- Carries a small safety scanner on the rear end of a forklift's outrigger, and takes knocks before the scanner does.
- Datum: the middle of the scanner's foot, on its underside. The scanner's round head stands 8 mm further to the rear.
- Scanner: 0.8 kg, 80 x 80 mm foot, with four M5 threads 10 mm deep on a 48 x 48 mm square. Its two rear corners are rounded to 34 mm.
- The foot stands 90 mm above the floor.
- Outrigger: a vertical steel end face, 47 mm ahead of the datum.
- Room: 52 mm to the rear, where the racks begin; 65 mm toward the truck's middle, where the forks pass.
- Someone may step on it: 1 kN at the rear edge.
- Indoors, with ceramic dust.
- 80 a year.

The shelf is a 10 mm S355 plate, laser cut and welded by its straight edge to the outrigger. At so short a reach a flat plate is strong enough without a bend.

A foot at the tip gives 1 kN x 92 mm = 92 N m. Over a root of 90 x 10 mm that is about 61 MPa.

The outline is 90 mm wide and ends in a half circle of 45 mm radius around the middle of the scanner's foot. The scanner's rounded corners reach 42.5 mm, so the steel stands out at least 2.5 mm beyond them and still stays 7 mm short of the racks.

Four 5.5 mm holes take M5 screws from below, which leaves the scanner's view free. The piece is small enough to tumble, which breaks its edges before welding and paint.

The part in OpenSCAD (millimetres):

```openscad
// Toe shelf. Stands out beyond its scanner all round. z = 0 is its underside, 10 below the datum; y runs to the rear

$fn = 192;

SIDES = [-1, 1];

function corners(w, h) = [for (i = SIDES, j = SIDES) [i * w / 2, j * h / 2]];

// The spots and their mirror images, left first.
function both(spots) = [for (s = SIDES, p = spots) [s * p[0], p[1]]];

TOE_Y = 1951;
TOE_SHELF_T = 10;
TOE_SHELF_R = 45;
TOE_SCANNERS = both([[556, 1998]]);
TOE_SCANNER_SCREWS = corners(48, 48);

module rectangle(x0, x1, y0, y1) {
    translate([x0, y0]) square([x1 - x0, y1 - y0]);
}

// Through a plate.
module holes(d, spots) {
    for (p = spots) translate(p) circle(d = d);
}

linear_extrude(TOE_SHELF_T)
    difference() {
        union() {
            rectangle(-TOE_SHELF_R, TOE_SHELF_R, TOE_Y - TOE_SCANNERS[0][1], 0);
            circle(TOE_SHELF_R);
        }
        holes(5.5, TOE_SCANNER_SCREWS);
    }
```
